- Holds a handling module's input shaft and carries the customer's drive.
- Datum: shaft axis and base plate's rear face; plus is forward.
- Base plate: 36 mm bore, 22 mm long; four M5 threads on a 52 mm circle at 45°.
- Two 6001 bearings (28 mm outside, 8 wide), from -11.5 to -3.5 and from 10.5 to 18.5, with a loose ring between them. They must be retained both ways; a 28 x 1.2 mm bore circlip is available.
- Drive: 40 mm register, four M5 on a 52 mm circle at 0°, 90°, 180° and 270°, seated flat.
- Shaft circlip behind the rear bearing: 15 mm outside.
- Opening in the machine column: 90 mm wide.
- Loads: 209 N on the front bearing, 118 N on the rear, 5 Nm drive torque.
- 300 a year, dry hall.

Everything that matters is concentric, so this is a turned part in 6061-T6. Pilot, seating face and bearing bore are cut in one chucking, and the shaft then stands square to the base plate.

The pilot is 35.97 mm for the 36 mm bore and ends flush with the plate's front. One 28 mm bore takes both bearings. A lip with a 24 mm opening stops the rear ring and clears the shaft's circlip; a groove at 18.5 mm takes the bore circlip in front. The wall at that groove is still (35.97 - 29.4) / 2 = 3.3 mm.

The flange is 66 mm across and 12 mm thick, with a 40 mm spigot 3 mm long for the drive. Both sets of M5 share the 52 mm circle, turned 45° to each other. The mounting heads are sunk 5.5 mm, so the drive seats flat over them. The 5 Nm is only 5000 / (26 x 4) = 48 N a screw. Fits are masked when it is anodised.

The model, in CadQuery:

```python
"""Bearing flange. The host's drive centres on its 40 mm spigot and is held by four M5."""

from math import cos, radians, sin
import cadquery as cq

CLEARANCE = {2: 2.2, 3: 3.4, 4: 4.5, 5: 5.5, 6: 6.6}
COUNTERBORE = {2: 4.2, 3: 6.2, 4: 8, 5: 9.5, 6: 11.5}
BEARING_D = 28
BEARING_W = 8
FRONT_BEARING, REAR_BEARING = 10.5, -11.5
FLANGE_D, FLANGE_T, PILOT_D, PILOT_L, SPIGOT_D, SPIGOT_L, LIP_D = 66, 12, 36, 22, 40, 3, 24
PILOT_PLAY = 0.03
FLANGE_PCD = 52
FLANGE_SINK = 5.5
BORE_GROOVE = (29.4, 1.3)
FLANGE_SCREWS = [(FLANGE_PCD / 2 * cos(radians(a)), FLANGE_PCD / 2 * sin(radians(a))) for a in (45, 135, 225, 315)]
DRIVE_HOLES = [(FLANGE_PCD / 2 * cos(radians(a)), FLANGE_PCD / 2 * sin(radians(a))) for a in (0, 90, 180, 270)]


def turned(profile):
    """A half section of (diameter, z) points, revolved about Z."""
    half = cq.Workplane("XZ").polyline([(d / 2, z) for d, z in profile]).close()
    return half.revolve(360, (0, 0), (0, 1))


FLANGE_BACK, CLIP_OUT = -FLANGE_T - SPIGOT_L, FRONT_BEARING + BEARING_W
PILOT_SIDE = [(PILOT_D - 2, PILOT_L), (PILOT_D - PILOT_PLAY, PILOT_L - 1), (PILOT_D - PILOT_PLAY, 0), (FLANGE_D - 1, 0), (FLANGE_D, -0.5)]
DRIVE_SIDE = [(SPIGOT_D - 1, FLANGE_BACK), (SPIGOT_D, FLANGE_BACK + 0.5), (SPIGOT_D, -FLANGE_T), (FLANGE_D - 1, -FLANGE_T), (FLANGE_D, 0.5 - FLANGE_T)]
FLANGE_BORE = [(BEARING_D + 1, PILOT_L), (BEARING_D, PILOT_L - 0.5), (BEARING_D, REAR_BEARING), (LIP_D, REAR_BEARING), (LIP_D, FLANGE_BACK)]

result = (
    turned([*DRIVE_SIDE, *reversed(PILOT_SIDE), *FLANGE_BORE])
    .copyWorkplane(cq.Workplane("XY", origin=(0, 0, CLIP_OUT + BORE_GROOVE[1])))
    .pushPoints([(0, 0)])
    .hole(*BORE_GROOVE)
    .copyWorkplane(cq.Workplane("YX", origin=(0, 0, -FLANGE_T)))
    .pushPoints(FLANGE_SCREWS)
    .cboreHole(CLEARANCE[5], COUNTERBORE[5], FLANGE_SINK, FLANGE_T)
    .copyWorkplane(cq.Workplane("XY"))
    .pushPoints(DRIVE_HOLES)
    .hole(5, FLANGE_T)
)
```
